Design the output spindle of an inline screwdriver. It holds the bit, runs in two ball bearings and is driven from the rear. All distances run back from its nose.

- Bit: 6.35 mm hexagon, ISO 1173 form E 6.3, groove 9.5 mm from its end, locked by two 3 mm balls.
- Chuck sleeve: bores of 10 mm from 2 to 4.2 mm, 12.7 mm to 8.7 mm, then 11 mm to its end at 14.2 mm. It draws back 3.2 mm to free the balls; a wire ring of 0.8 mm at 2 mm stops it in front.
- Sleeve spring: 12.7 mm outside, 9.3 mm long behind the sleeve, in a housing bore of 13.4 mm.
- Bearings 688, bore 8 mm: 33 to 38 mm and 74 to 79 mm, with a spacer between them and a 0.8 mm wire ring behind the first.
- Drive: 6 mm hexagon hole, 79.1 to 84.9 mm.

Loads are 1.5 Nm and 80 N of push, at 1,150 rpm. Yearly number: 4,000.

Sleeve and bit together fix the socket. The locked balls must lie under the 11 mm land, so I put them 9.5 mm back, and the bit's end then stands at 19 mm. A flat floor there takes the 80 N.

The hexagon, 6.42 mm wide, is broached only 11.5 mm deep. Behind it a 7.5 mm relief gives the broach its run-out and still guides the bit's corners. The ball seats end round and leave a lip, so the balls can't fall into the empty socket.

Outside, a step from 9.9 to 10.9 mm at 7.4 mm stops the sleeve after 3.2 mm. A 13 mm collar at 23.5 mm backs its spring. At 33 mm a shoulder passes the push to the bearing's inner ring. The front journal is tight; the rear one is 7.98 mm and slides in. The tail is milled to a 5.9 mm hexagon.

Torsion is small: 1,500/(0.188 × 5.9³) = 39 MPa in that hexagon, the weakest section. Wear decides, so 42CrMo4 is turned, broached, milled, hardened to 50 HRC and ground.

The part in build123d (millimetres):

```python
"""Spindle."""

import math
from build123d import *

TOOL_LENGTH = 255
LEAD_IN, EDGE = 0.3, 0.5
BASE = (Align.CENTER, Align.CENTER, Align.MIN)
BEARING_BORE = 8
BEARING_W = 5
SHANK_D = BEARING_BORE - 0.02
S_REAR_BEARING, S_FRONT_BEARING = 181, 222
GROOVE_W = 1
CARRIER_T = 4
GEAR_GAP = 0.1
DRIVE_HEX, DRIVE_PLAY = 6, 0.1
S_OUTPUT_CARRIER = 174.1
HUB_L = S_REAR_BEARING - BEARING_W - GEAR_GAP - S_OUTPUT_CARRIER
BIT_GROOVE_AT = 9.5
SOCKET_HEX, SOCKET_DEPTH, SOCKET_PILOT = 6.42, 19, 6.5
HEX_DEPTH, CHIP_RELIEF_D = 11.5, 7.5  # the relief behind the hexagon guides the bit's corners, and its flat floor takes the push
CHUCK_BALL_D, CHUCK_BALL_HOLE, CHUCK_BALL_R = 3, 3.1, 3.95
CHUCK_BALL_Z = SOCKET_DEPTH - BIT_GROOVE_AT
SLEEVE_TRAVEL = 3.2
SLEEVE_GUIDE = 10
SLEEVE_LAND = 11
SLEEVE_MOUTH_L = 2
SLEEVE_RELIEF_Z = 4.2
SLIDE_PLAY, NOSE_GROOVE_D, REAR_GROOVE_D = 0.1, 9.1, 7.2
COLLAR_D, COLLAR_Z, COLLAR_T, NECK_D = 13, 23.5, 1.5, 10
SPINDLE_NOSE_D, SPINDLE_CHUCK_D = SLEEVE_GUIDE - SLIDE_PLAY, SLEEVE_LAND - SLIDE_PLAY
JOURNAL_Z, REAR_GROOVE_Z = TOOL_LENGTH - S_FRONT_BEARING, TOOL_LENGTH - S_FRONT_BEARING + BEARING_W
DRIVE_Z = TOOL_LENGTH - S_OUTPUT_CARRIER - HUB_L
SPINDLE_L = DRIVE_Z + HUB_L + CARRIER_T - 0.2
SPINDLE_OUTSIDE = [(SPINDLE_NOSE_D, 0, LEAD_IN), (SPINDLE_NOSE_D, SLEEVE_MOUTH_L - GROOVE_W), (NOSE_GROOVE_D, SLEEVE_MOUTH_L - GROOVE_W), (NOSE_GROOVE_D, SLEEVE_MOUTH_L),
                   (SPINDLE_NOSE_D, SLEEVE_MOUTH_L), (SPINDLE_NOSE_D, SLEEVE_RELIEF_Z + SLEEVE_TRAVEL), (SPINDLE_CHUCK_D, SLEEVE_RELIEF_Z + SLEEVE_TRAVEL),
                   (SPINDLE_CHUCK_D, COLLAR_Z), (COLLAR_D, COLLAR_Z), (COLLAR_D, COLLAR_Z + COLLAR_T), (NECK_D, COLLAR_Z + COLLAR_T, 0.6), (NECK_D, JOURNAL_Z),
                   (BEARING_BORE, JOURNAL_Z), (BEARING_BORE, REAR_GROOVE_Z), (REAR_GROOVE_D, REAR_GROOVE_Z), (REAR_GROOVE_D, REAR_GROOVE_Z + GROOVE_W),
                   (SHANK_D, REAR_GROOVE_Z + GROOVE_W), (SHANK_D, SPINDLE_L, 0.8)]
SPINDLE_INSIDE = [(SOCKET_PILOT, 0, EDGE), (SOCKET_PILOT, HEX_DEPTH), (CHIP_RELIEF_D, HEX_DEPTH), (CHIP_RELIEF_D, SOCKET_DEPTH), (0, SOCKET_DEPTH), (0, SPINDLE_L)]


def contours(outside, inside):
    """The outside and the bore of a turned piece, with their chamfers drawn out."""
    ring, halves = outside + inside[::-1], ([], [])
    for k, (d, z, *chamfer) in enumerate(ring):
        half = halves[k >= len(outside)]
        if not chamfer:
            half.append((d, z))
            continue
        for d2, z2, *_ in (ring[k - 1], ring[(k + 1) % len(ring)]):
            share = chamfer[0] / math.hypot((d2 - d) / 2, z2 - z)
            half.append((d + (d2 - d) * share, z + (z2 - z) * share))
    return halves[0], halves[1][::-1]


def half_section(outside, inside=None):
    """The sketch that a turned piece is revolved from; without a bore it is solid."""
    outside, inside = contours(outside, inside or [(0, outside[0][1]), (0, outside[-1][1])])
    with BuildSketch(Plane.XZ) as section:
        Polygon(*[(d / 2, z) for d, z in outside + inside[::-1]], align=None)
    return section.sketch


with BuildPart() as part:
    revolve(half_section(SPINDLE_OUTSIDE, SPINDLE_INSIDE), Axis.Z)
    with BuildSketch():
        RegularPolygon(SOCKET_HEX / 2, 6, major_radius=False, rotation=30)
    extrude(amount=HEX_DEPTH, mode=Mode.SUBTRACT)
    # the balls' seats end round, and leave a lip that keeps them out of the empty socket
    with Locations(*[Plane((way * CHUCK_BALL_R, 0, CHUCK_BALL_Z), z_dir=(way, 0, 0)) for way in (-1, 1)]):
        Cylinder(CHUCK_BALL_HOLE / 2, CHUCK_BALL_D, align=BASE, mode=Mode.SUBTRACT)
        Sphere(CHUCK_BALL_HOLE / 2, mode=Mode.SUBTRACT)
    with BuildSketch(Plane.XY.offset(DRIVE_Z)):
        Circle(BEARING_BORE)
        RegularPolygon((DRIVE_HEX - DRIVE_PLAY) / 2, 6, major_radius=False, rotation=30, mode=Mode.SUBTRACT)
    extrude(amount=SPINDLE_L - DRIVE_Z, mode=Mode.SUBTRACT)

result = part.part
```
